Under each rotor of a spraying drone a pair of nozzles hangs on a short upright strut, which is this part; 600 are needed a year. Its lower end stands on the floor of a clamp with a 20 mm bore, 30 mm deep; that floor is the datum. Its upper end goes into a socket of 20.2 mm bore, whose mouth is at 107 mm and whose floor is at 145 mm, with an M3 cross bolt at 121 mm. Design for a careless hand that pushes a nozzle's tip sideways with 50 N, 141 mm below the datum. Crop spray wets everything.

The bores call for 20 mm outside, and the floors for a length of 145 mm. What remains is the wall and the metal.

The push bends the strut most at the socket's mouth: 50 N × (141 + 107) mm = 12.4 N m. A wall of 1 mm has a section modulus of 270 mm³, which gives 46 MPa. 6061-T6 bears that several times over, so nothing stronger is called for, and anodising protects it from the spray.

It is stock tube, sawn and cross-drilled once, 3.4 mm for the M3 bolt. That hole lies inside the socket, beyond the section that bends most.

The model, in CadQuery:

```python
"""Drop rod."""

import cadquery as cq

CLEAR = {3: 3.4, 4: 4.5, 5: 5.5, 6: 6.6, 8: 9}

MOUNT_EAR_LOW = -44
ROD_D, ROD_WALL, ROD_Z = 20, 1, (-201, -56)
ROD_BOLT_Z = -36

d = ROD_D
wall = ROD_WALL
length = ROD_Z[1] - ROD_Z[0]

bolt_hole = (
    cq.Workplane("XZ", origin=(0, 0, MOUNT_EAR_LOW + ROD_BOLT_Z - ROD_Z[0]))
    .circle(CLEAR[3] / 2)
    .extrude(d, both=True)
)

result = (
    cq.Workplane("XY")
    .circle(d / 2)
    .circle(d / 2 - wall)
    .extrude(length)
    .cut(bolt_hole)
)
```
